- Guards one corner of a toy quadcopter: walls and knocks must not reach the propeller.
- Datum, in mm: the rotor's axis, with x pointing outward along the aircraft's diagonal; z from the ground.
- Propeller: 60 across, blades between z = 22 and 26.
- Motor pod on the axis: 11 across at z = 12, top at z = 20.4.
- Three posts on the airframe, tops at z = 12, at radius 7.7 and 0 and ±101 degrees from x. Each has a socket 2.0 across, 5.8 deep, with 0.6 degrees of draft.
- Airframe slot: x 9.5 to 11.4, 2.7 wide, through a roof from z = 7 down to 6.1, hollow beneath.
- Loads at the outer end: 8 N inward or 5 N upward, without touching the blades; drops from 1 m.
- Room: 41 from the axis, measured along either side of the aircraft (45 degrees to x); z up to 30.
- 400,000 a year.

Knocks land at the far end of a long arm, so the piece needs stiffness and toughness at little weight. I mould it in PC with a 1 mm stem and raised edges, which are highest at the root.

The stem runs at z = 12, under the blades, and rises outside them, about 5 mm from their tips. It ends in a curved bar some 26 mm long, 41.75 mm from the axis.

Three pegs, 5.5 mm long, take side loads. Only four narrow ribs on each press into the socket, 2.1 mm over the ribs in 2.0 mm, so that the posts don't split.

An upward blow would pull the pegs out, so a claw passes through the airframe's slot and catches about 0.5 mm under its roof. Its barb faces outward. Snapping in strains the leg by 1.5 x 1.2 x 0.5 / 6² = 2.5%, which PC takes once. An eye in the stem above the claw lets a straight mould form the barb.

The part in build123d (millimetres):

```python
"""Bumper."""

import math
from functools import cache
from build123d import *

DRAFT = 1
LEAD_IN = 0.3
SIDES = (1, -1)
POD_D = 11.3
POST_R = 7.7
POST_ANGLE = 101
POST_TOP = 12
PEG_D = 2
PEG_L = 5.5
PEG_PLAY, PEG_RIB_W, PEG_PRESS, PEG_DRAFT = 0.06, 0.3, 0.1, 0.6  # only four narrow ribs press, so that the posts don't split
KEEPER_TOP = 7
KEEPER_T = 0.9
BUMPER_WALL = 1
COLLAR_GAP, COLLAR_W, COLLAR_H, CAP_D, CAP_H = 0.25, 1.2, 2.4, 4.4, 2.8
CAP_CORE, COLLAR_BLEND = 2.3, [(4.9, 4.7), (6.9, 3.7), (9.8, 3.1)]  # the caps are hollow from above; the stem flares into the collar
STEM = [(6, 3.1), (20, 3.5), (37.8, 2.3), (40.7, 5.2)]  # radius, half width
STEM_KNEE, STEM_KNEE_R, STEM_NECK, STEM_NECK_R = 34.5, 14, 39.6, 1.5  # the stem runs under the blades, and rises to the bar well clear of their tips
STEM_EDGE_W, STEM_EDGE_ROOT_H, STEM_EDGE_H = (1.1, 1.05, 1.3), 2.6, 0.6  # raised edges, which fall toward the bar
STEM_RIB_W, STEM_RIB_H, STEM_FORK, STEM_RIB_END = 1.2, 0.4, 21, 38.5
STEM_EYE, STEM_EYE_R, EYE_DRAFT = (1.8, 2.5), 12, 2.1
CLAW_T, CLAW_BARB, CLAW_NOSE, CLAW_PLAY = 1.2, 0.6, 1.25, 0.1
CLAW_CATCH = KEEPER_TOP - KEEPER_T - CLAW_PLAY
CLAW_FACE = STEM_EYE_R - STEM_EYE[0] / 2 + (POST_TOP - CLAW_CATCH) * math.tan(math.radians(EYE_DRAFT))  # radius of the barb's root
BAR_R, BAR_ARC_R, BAR_HALF_ANGLE, BAR_W = 41.75, 38, 19.7, 2.1  # from the rotor; its own radius, angle and width
BAR_Z, BAR_H, BAR_END_H = 27.4, 2.3, 1.4


def polar(r, angle, about=(0, 0)):
    return about[0] + r * math.cos(math.radians(angle)), about[1] + r * math.sin(math.radians(angle))


def stud(at, d, z0, z1, draft=DRAFT):
    """A drafted round, d across at z0 and narrowing toward z1."""
    far = d / 2 - abs(z1 - z0) * math.tan(math.radians(draft))
    return Solid.make_cone(d / 2, far, abs(z1 - z0), Plane((at[0], at[1], z0), z_dir=(0, 0, z1 - z0)))


def block(at, width, length, z0, z1, corner=0, turn=0, draft=DRAFT, shift=0):
    """A drafted block, width by length at z0 and narrowing toward z1, where it is shifted along x."""
    lean, ends = abs(z1 - z0) * math.tan(math.radians(draft)), []
    for x, z, less in ((at[0], z0, 0), (at[0] + shift, z1, lean)):
        with BuildSketch(Plane((x, at[1], z), x_dir=polar(1, turn), z_dir=(0, 0, 1))) as end:
            Rectangle(width - 2 * less, length - 2 * less)
            if corner:
                fillet(end.vertices(), corner - less)
        ends.append(end.sketch.wire())
    return Solid.make_loft(ends, ruled=True)


def peg(at):
    """A peg under one of the bumper's caps, with four crush ribs and a lead-in.."""
    root, tip = POST_TOP + 0.1, POST_TOP - PEG_L
    with BuildPart() as pin:
        add([block(at, 2 * PEG_D, PEG_RIB_W + 0.1, root, tip, turn=turn, draft=PEG_DRAFT) for turn in (0, 90)])
        add(stud(at, PEG_D + PEG_PRESS, root, tip, PEG_DRAFT), mode=Mode.INTERSECT)
        add(stud(at, PEG_D - PEG_PLAY, root, tip, PEG_DRAFT))
        add(Solid.make_cone(PEG_D / 2 - LEAD_IN, PEG_D / 2 - LEAD_IN + PEG_L + 0.2, PEG_L + 0.2, Plane((*at, tip))), mode=Mode.INTERSECT)
    return pin.part


def radial(at, way, inner, outer, width, z0, z1, **shape):
    """A drafted block between two radii, on a line that leaves the point at in this direction."""
    return block(polar((inner + outer) / 2, way, at), outer - inner, width, z0, z1, turn=way, **shape)


def under_stem(at_root=0, at_bar=0):
    """All that lies under the bumper's underside, or under a face that stands so much above it at its two ends. It is round about the bar's centre."""
    back, centre = math.tan(math.atan2(BAR_Z - POST_TOP, STEM_NECK - STEM_KNEE) / 2), BAR_R - BAR_ARC_R
    knee, neck = (STEM_KNEE - centre - back * at_root, POST_TOP + at_root), (STEM_NECK - centre - back * at_bar, BAR_Z + at_bar)
    with BuildPart() as under:
        with BuildSketch(Plane((centre, 0, 0), x_dir=(-1, 0, 0), z_dir=(0, 1, 0))) as side:
            Polygon((0, -20), (80, -20), (80, neck[1]), neck, knee, (0, knee[1]), align=None)
            fillet(side.vertices().sort_by_distance(knee)[0], STEM_KNEE_R - at_root)
            fillet(side.vertices().sort_by_distance(neck)[0], STEM_NECK_R + at_bar)
        revolve(axis=Axis((centre, 0, 0), (0, 0, 1)))
    return under.part


def eye():
    """The way of the mould's blade through the stem, down to the claw's catch."""
    grown = 2 * CAP_H * math.tan(math.radians(EYE_DRAFT))
    return block((STEM_EYE_R, 0), STEM_EYE[0] + grown, STEM_EYE[1] + grown, POST_TOP + CAP_H, CLAW_CATCH, draft=EYE_DRAFT)


def claw():
    """A spring leg under the stem, with a barb that faces the bar: a knock draws it deeper under its keeper.."""
    lean, tip, barb = math.tan(math.radians(EYE_DRAFT)), CLAW_CATCH - CLAW_NOSE, CLAW_FACE + CLAW_BARB
    root, grown = POST_TOP + 0.5, (POST_TOP + 0.5 - CLAW_CATCH) * lean
    with BuildPart() as leg:
        add(radial((0, 0), 0, CLAW_FACE - CLAW_T - grown, barb + grown, STEM_EYE[1] + lean, root, tip, draft=EYE_DRAFT))
        with BuildSketch(Plane.XZ):
            Polygon((barb - 0.75, tip - 0.1), (barb + 0.5, tip - 0.1), (barb + 0.5, CLAW_CATCH - 0.2), (barb, CLAW_CATCH - 0.2), align=None)  # the lead-in
        extrude(amount=STEM_EYE[1], both=True, mode=Mode.SUBTRACT)
    return leg.part


@cache
def make_bumper():
    """The bumper lies along +x from its rotor's axis."""
    low, collar_r, bar_centre = POST_TOP - 1, POD_D / 2 + COLLAR_GAP - 0.15, BAR_R - BAR_ARC_R
    caps = [polar(POST_R, angle) for angle in (-POST_ANGLE, 0, POST_ANGLE)]
    with BuildSketch(Plane.XY.offset(low)) as plan:
        with BuildLine():
            right = [(r, -w) for r, w in STEM]
            flank = ThreePointArc(*right[:3])
            TangentArc(*right[2:], tangent=flank % 1)  # the stem flares into the bar
            Polyline(right[-1], (BAR_R, 0), STEM[-1])
            flank = ThreePointArc(*STEM[:3])
            TangentArc(*STEM[2:], tangent=flank % 1)
            Line(STEM[0], right[0])
        make_face()
    with BuildSketch(Plane.XY.offset(low)) as channel:
        with BuildLine():
            left = [(r, w - edge) for (r, w), edge in zip(STEM, STEM_EDGE_W)]
            ends = [ThreePointArc(*[(r, s * w) for r, w in left]) for s in SIDES]
            Polyline(ends[0] @ 1, (BAR_R, left[-1][1]), (BAR_R, -left[-1][1]), ends[1] @ 1)
            Line(ends[0] @ 0, ends[1] @ 0)
        make_face()
    with BuildSketch(Plane.XY.offset(low)) as fork:
        root, half = POST_R - 0.5, STEM_RIB_W / 2
        arm = [(root, STEM[0][1] - 0.3), (STEM_FORK, half), (STEM_RIB_END, half)]
        Polygon(*[(x, -y) for x, y in arm], *arm[::-1], (root, STEM[0][1] - 1.5), (STEM_FORK - 5, 0.25), (STEM_FORK - 5, -0.25), (root, 1.5 - STEM[0][1]), align=None)
    with BuildSketch(Plane.XY.offset(low)) as blends:
        with BuildLine():
            start, _, end = COLLAR_BLEND
            Polyline(start, (start[0] - 0.4, start[1] - 0.4), (STEM[0][0] - 0.5, 2.5), (end[0], 2.5), end)
            ThreePointArc(*COLLAR_BLEND[::-1])
        make_face()
        mirror(about=Plane.XZ)
    with BuildPart() as stem:
        extrude(plan.sketch, BAR_Z, dir=(0, 0, 1), taper=0.5)
        add(under_stem(BUMPER_WALL, BUMPER_WALL), mode=Mode.INTERSECT)
    with BuildPart() as rib:
        extrude(fork.sketch, BAR_Z, dir=(0, 0, 1), taper=0.5)
        add(under_stem(BUMPER_WALL + STEM_RIB_H, BUMPER_WALL + STEM_RIB_H), mode=Mode.INTERSECT)
    with BuildPart() as edges:
        extrude(plan.sketch, BAR_Z, dir=(0, 0, 1), taper=0.5)
        extrude(channel.sketch, BAR_Z, dir=(0, 0, 1), taper=-0.5, mode=Mode.SUBTRACT)
        add(under_stem(BUMPER_WALL + STEM_EDGE_ROOT_H, BUMPER_WALL + STEM_EDGE_H), mode=Mode.INTERSECT)
    with BuildPart() as collar:
        with BuildSketch(Plane.XZ.rotated((0, 0, -POST_ANGLE))):
            with Locations((collar_r + COLLAR_W / 2, low)):
                Trapezoid(COLLAR_W, COLLAR_H + 1, 90 - DRAFT, align=(Align.CENTER, Align.MIN))
        revolve(axis=Axis.Z, revolution_arc=2 * POST_ANGLE)
        extrude(blends.sketch, COLLAR_H + 1, dir=(0, 0, 1), taper=DRAFT)
    with BuildPart() as bar:
        for k in range(-3, 4):
            angle, height = BAR_HALF_ANGLE * k / 3, BAR_H - (BAR_H - BAR_END_H) * (k / 3) ** 2
            with BuildSketch(Plane((*polar(BAR_ARC_R, angle, (bar_centre, 0)), BAR_Z), x_dir=polar(1, angle), z_dir=polar(1, angle - 90))) as section:
                Trapezoid(BAR_W, height, 87, align=(Align.CENTER, Align.MIN))
                fillet(section.vertices().group_by(Axis.Y)[-1], 0.8)
        loft()
    with BuildPart() as bumper:
        add([stem.part, rib.part, edges.part, collar.part])
        for at in caps:
            cap = stud(at, CAP_D, low, POST_TOP + CAP_H)
            add(cap.fillet(0.7, [cap.edges().sort_by(Axis.Z)[-1]]))
        add([stud(at, CAP_CORE, POST_TOP + CAP_H + 0.1, POST_TOP + BUMPER_WALL + 0.2, 3) for at in caps], mode=Mode.SUBTRACT)
        add([stud((0, 0), 2 * collar_r + 0.3, POST_TOP + 2 * CAP_H, low - 1), under_stem()], mode=Mode.SUBTRACT)
        add([bar.part, claw(), *map(peg, caps)])
        add(eye(), mode=Mode.SUBTRACT)
    return bumper.part


result = make_bumper()
```
